Each aluminium strip of a router's table needs a top layer that cutters may touch. The machine skims this layer 1 mm at a time to make the table flat, and work lies on it afterwards. The cutters' centres travel from 20 to 2,520 mm behind the strip's front end.

The strip's top is flat, 72 mm wide between the mouths of two T-slots, and 3,000 mm long. The layer must stay out of the slots and stop at least 42 mm short of each end. The strip is held to the bed by seven M6 cap screws, 16 mm to one side of its middle, at 0, ±475, ±950 and ±1,420 mm from mid-length. Their 10 mm heads sit below the strip's top and must stay within reach of a key. The hall's temperature may change by 10 K. A machine has 17 strips, which makes 2,040 a year.

The layer has to spare carbide cutters, cut cleanly and not swell, so it is PVC rather than fibreboard. Extruded flat strip is sawn to 2,478 mm and drilled in the jig that drills the aluminium.

It is 70 mm wide, 1 mm inside each slot's edge, so a nut or bolt does not catch it. At 5 mm thick it still measures 4 mm after the first skim and can be skimmed again.

It ends 2,520 mm from the front, at the cutters' last centre, so that it can be skimmed flat. If it ran on to 42 mm short of the strip's rear end, it would reach 438 mm beyond that centre, and the first skim would leave a 1 mm step there. The aluminium bared behind it lies out of the cutters' reach.

Eight of the 17 strips lie end for end on the bed, with their screws to the other side of the middle. On these the same layer is glued upside down, so that its holes meet the screws and the bare aluminium is still at the rear.

Screws from above would lie in the cutters' way, so it is glued. PVC grows more than aluminium: over 10 K the difference is about 1.2 mm on 2,478 mm, so the adhesive has to be elastic.

Six 11 mm holes stand over the strip's own screws, and the seventh screw lies bare behind the layer. The heads pass through, and a strip can be taken off without peeling its facing.

The part in build123d (millimetres):

```python
"""Slat facing."""

from build123d import *

SINK = {4: 8.5, 5: 9.5, 6: 11, 8: 15}  # counterbores for cap screws
BED_L = 3000
ROWS = [-1420, -950, -475, 0, 475, 950, 1420]  # beams and cross members, from the bed's middle
SLAT_SCREW = 16  # from the slat's middle, under the facing
FACING_W, FACING_T, FACING_Y = 70, 5, 42
FACING_END = 2520  # the cutters' last centre, from the bed's front edge; beyond it a skim would leave a step
UP = (0, 0, 1)
RIGHT = (1, 0, 0)
BACK = (0, 1, 0)
BELOW = (Align.CENTER, Align.CENTER, Align.MAX)


def frame(origin, z=UP, x=None):
    return Location(Plane(origin, x_dir=x or (BACK if abs(z[0]) > 0.9 else RIGHT), z_dir=z))


def on(normal, points):
    """Places on a face, their z pointing out of it."""
    return [frame(p, normal) for p in points]


def drill(places, d, depth):
    with Locations(*places):
        Cylinder(d / 2, depth, align=BELOW, mode=Mode.SUBTRACT)


def plate(length, width, thickness, radius=0):
    with BuildPart() as part:
        with BuildSketch():
            RectangleRounded(length, width, radius) if radius else Rectangle(length, width)
        extrude(amount=thickness)
    return part.part


with BuildPart() as facing:  # about the slat's middle, +y is the rear; turned over, it fits a slat that lies end for end
    add(Pos(0, (FACING_Y + FACING_END - BED_L) / 2, 0) * plate(FACING_W, FACING_END - FACING_Y, FACING_T))
    drill(on(UP, [(-SLAT_SCREW, y, FACING_T) for y in ROWS[:-1]]), SINK[6], FACING_T)  # the slat's screws come out through these; the last lies behind the facing

result = facing.part
```
